A pocket in the sloping nose of an actuator's housing holds two cable plugs. They are sealed themselves; the lid keeps mud and knocks off them. It slides in from above and must come off by thumb when a cable is changed.

Measure up from the opening's lower edge and forward from the middle plane of the guide grooves.

- Opening: 53 mm wide at the bottom, each side flaring 2.5°, lower corners 10 mm radius. In the top it reaches back to 7.8 mm behind the grooves' middle plane.
- Grooves: 2.9 mm wide, 60 mm across their floors, from 22.5 mm up, open at the top.
- Catches in both side walls: 16.5 mm up, 3 mm high, 0.9 mm deep.
- Nose surface, to be continued flush: 18.9 mm forward at the middle of the lower edge, leaning back 14°, rounded 16 mm into the top at 55.5 mm. Nose and top are both crowned: they fall away by 4 mm at 39 mm to either side of the middle.
- A vent inside reaches 15.4 mm forward at 4.9 mm up.

Sun, rain, -25 to 70 °C; 30,000 a year.

The lid has no sealing to do, so it can be a plain moulding with 0.3 mm of gap all round; only the rear ends of its side walls and arms come within 0.1 mm of the opening's sides. ASA stands sunlight without paint. The wall is 2 mm: at the vent's height the nose surface is 17.7 mm forward, which leaves about 0.2 mm over the vent, so it can't be much thicker.

A 2.5 mm tongue on each side runs in its groove and keeps the lid from being pulled forward. Under each tongue a separate arm, 1.6 mm thick, carries a detent that reaches 0.6 mm into the catch. The arm is free over about 11 mm, so snapping in strains it by 1.5 x 1.6 x 0.6 / 11² = 1.2%, which ASA takes again and again. The detents slope at 30° both ways, so a push of the thumb frees them. Three ribs, 0.9 mm high, give the thumb its grip, and an arrow shows the way. A notch in the lower edge lets a tool help if mud has set.

The top edge runs straight across, 0.3 mm from the rear edge of the opening. Nothing has to pass there, and a notch like the lower one, even 6 mm wide and 9 mm deep, would open the pocket to mud from above.

The model, in CadQuery:

```python
"""Nose lid, drawn in its place in the housing.

x counts from the housing's rear joint, and forward is -x; z is up.
The grooves' middle plane is at x = -151.75, the opening's lower edge at z = 53.5.
"""

import math
import cadquery as cq

DRAFT = 1
SLOPE = math.tan(math.radians(DRAFT))
HALF_W, FLANK_LEAN, TOP, BOTTOM = 38, 1, 107.5, -29
CROWN, BOTTOM_CROWN = 4, 3
CORNER_R, EDGE = 16, 2
NOSE_X, CREASE_Z, NOSE_LEAN, CHIN_LEAN = -169, 44, 14, 4
LID_Z, LID_HALF_W, LID_FLARE, LID_R, LID_WALL, LID_GAP = 53.5, 26.5, 2.5, 10, 2, 0.3
POCKET_X = -144
LEDGE_Z = 58
TONGUE_X, TONGUE, TONGUE_Z, GROOVE_Y = -153, 2.5, (77, 94), 30
CATCH_Z = 70
ARM_T, ARM_H, DETENT, DETENT_RAMP = 1.6, 7, 0.6, 30  # the lid's two spring arms


def tan(degrees):
    return math.tan(math.radians(degrees))


def across(x):
    """The cross-section plane at station x: its axes are y and z."""
    return cq.Workplane("YZ", origin=(x, 0, 0))


def beyond(origin, normal):
    """A large block on the outer side of a plane, for trimming."""
    return cq.Workplane(cq.Plane(origin=origin, normal=normal)).rect(1000, 1000).extrude(500)


def housing_flank(y, crown):
    """Side view of the housing: crown is 0 at the flanks and 1 in the middle."""
    top, bottom, nose = TOP + CROWN * crown, BOTTOM - BOTTOM_CROWN * crown, NOSE_X - CROWN * crown
    brow_x = nose + (top + nose * SLOPE - CREASE_Z) * tan(NOSE_LEAN)
    chin_x = nose + (CREASE_Z - bottom) * tan(CHIN_LEAN)
    flank = (
        cq.Workplane("XZ", origin=(0, y, 0))
        .polyline([
            (10, bottom - 10 * SLOPE),
            (10, top + 10 * SLOPE),
            (brow_x, top + brow_x * SLOPE),
            (nose, CREASE_Z),
            (chin_x, bottom - chin_x * SLOPE),
        ])
        .close()
    )
    return flank.val().fillet2D(CORNER_R, flank.vertices(">>Z[-2]").vals())


def barrel(inset=0):
    """The crowned body over a side view, from the joint towards the nose."""
    sections = []
    for y, crown in ((HALF_W + 1, 0), (0, 1), (-HALF_W - 1, 0)):
        section = housing_flank(y, crown)
        if inset:
            section = section.offset2D(-inset, "intersection")[0]
        sections.append(section)
    # the flanks are drafted towards the nose, and lean in at the top
    body = (
        cq.Workplane(obj=cq.Solid.makeLoft(sections))
        .cut(beyond((0, inset - HALF_W, 0), (-SLOPE, -1, tan(FLANK_LEAN))))
        .cut(beyond((0, HALF_W - inset, 0), (-SLOPE, 1, tan(FLANK_LEAN))))
        .cut(beyond((0, 0, 0), (1, 0, 0)))
    )
    return (
        body.faces("%PLANE")
        .faces("<Y or >Y")
        .edges()
        .filter(lambda e: abs(e.Center().x) > 0.1)
        .chamfer(EDGE - inset / 2)
    )


def cable_pocket(grow=0):
    """The pocket under the lid, open to the top and the front."""
    high = TOP + 10
    foot, low = LID_HALF_W + grow, LID_Z - grow
    head = foot + (high - LID_Z) * tan(LID_FLARE)
    return (
        across(NOSE_X - 10)
        .polyline([(-foot, low), (foot, low), (head, high), (-head, high)])
        .close()
        .extrude(50)
        .edges("|X and <Z")
        .fillet(LID_R + grow)
        .cut(beyond((POCKET_X + grow - 0.5, 0, LEDGE_Z), (1, 0, -tan(0.6))))
    )


def lid_fins():
    """On each side of the lid: a wall with the tongue that runs in the housing, and under it a spring arm with its detent."""
    side = cq.Plane(origin=(0, LID_HALF_W - LID_GAP, LID_Z), xDir=(0, 1, -tan(LID_FLARE)), normal=(1, 0, 0))
    low, high, catch = (z - LID_Z for z in (*TONGUE_Z, CATCH_Z))
    tip = LID_GAP + DETENT
    foot = 0.3 + tip / tan(DETENT_RAMP)
    tongue = (
        across(TONGUE_X)
        .center(GROOVE_Y - LID_GAP - 2.7 / 2, sum(TONGUE_Z) / 2)
        .rect(2.7, high - low - 1)
        .extrude(TONGUE)
        .faces("<X")
        .edges("<Z")
        .chamfer(1.5)
    )
    detent = (
        cq.Workplane(side)
        .workplane(offset=TONGUE_X)
        .polyline([(0, catch - foot), (tip, catch - 0.3), (tip, catch + 0.3), (0, catch + foot)])
        .close()
        .extrude(TONGUE)
    )
    fins = []
    for middle, height, thickness in (((low + high) / 2, high - low, LID_WALL - 0.2), (catch, ARM_H, ARM_T)):
        sections = []
        for x, draft in ((TONGUE_X + TONGUE, 0), (NOSE_X, 0.4)):
            width = thickness + draft / 2
            sections.append(
                cq.Workplane(side)
                .workplane(offset=x)
                .center(0.2 - draft / 2 - width / 2, middle)
                .rect(width, height + 2 * draft)
                .val()
            )
        fins.append(cq.Workplane(obj=cq.Solid.makeLoft(sections)))
    wall, arm = fins
    return wall.union(tongue).union(arm.union(detent)).mirror("XZ", union=True)


face = cq.Plane(origin=(NOSE_X - CROWN, 0, CREASE_Z), xDir=(0, -1, 0), normal=(-1, 0, tan(NOSE_LEAN)))

# grip ribs and arrow
ribs = (
    cq.Workplane(face)
    .workplane(offset=-1)
    .pushPoints([(0, 20.5 - 4.3), (0, 20.5), (0, 20.5 + 4.3)])
    .rect(19, 3)
    .extrude(1.9, taper=18)
)
arrow = (
    cq.Workplane(face)
    .workplane(offset=-1)
    .polyline([(-13, 27.6), (13, 27.6), (0, 27.6 + 7)])
    .close()
    .extrude(1.9, taper=18)
)

# pry notch
pry_notch = across(NOSE_X - 10).center(0, LID_Z).rect(10, 6.4).extrude(20).edges("|X").fillet(2)

lid = (
    barrel()
    .cut(barrel(LID_WALL))
    .intersect(cable_pocket(-LID_GAP))
    .union(lid_fins().intersect(barrel(LID_WALL / 2)))
    .union(ribs)
    .union(arrow)
    .cut(pry_notch)
)

result = lid
```
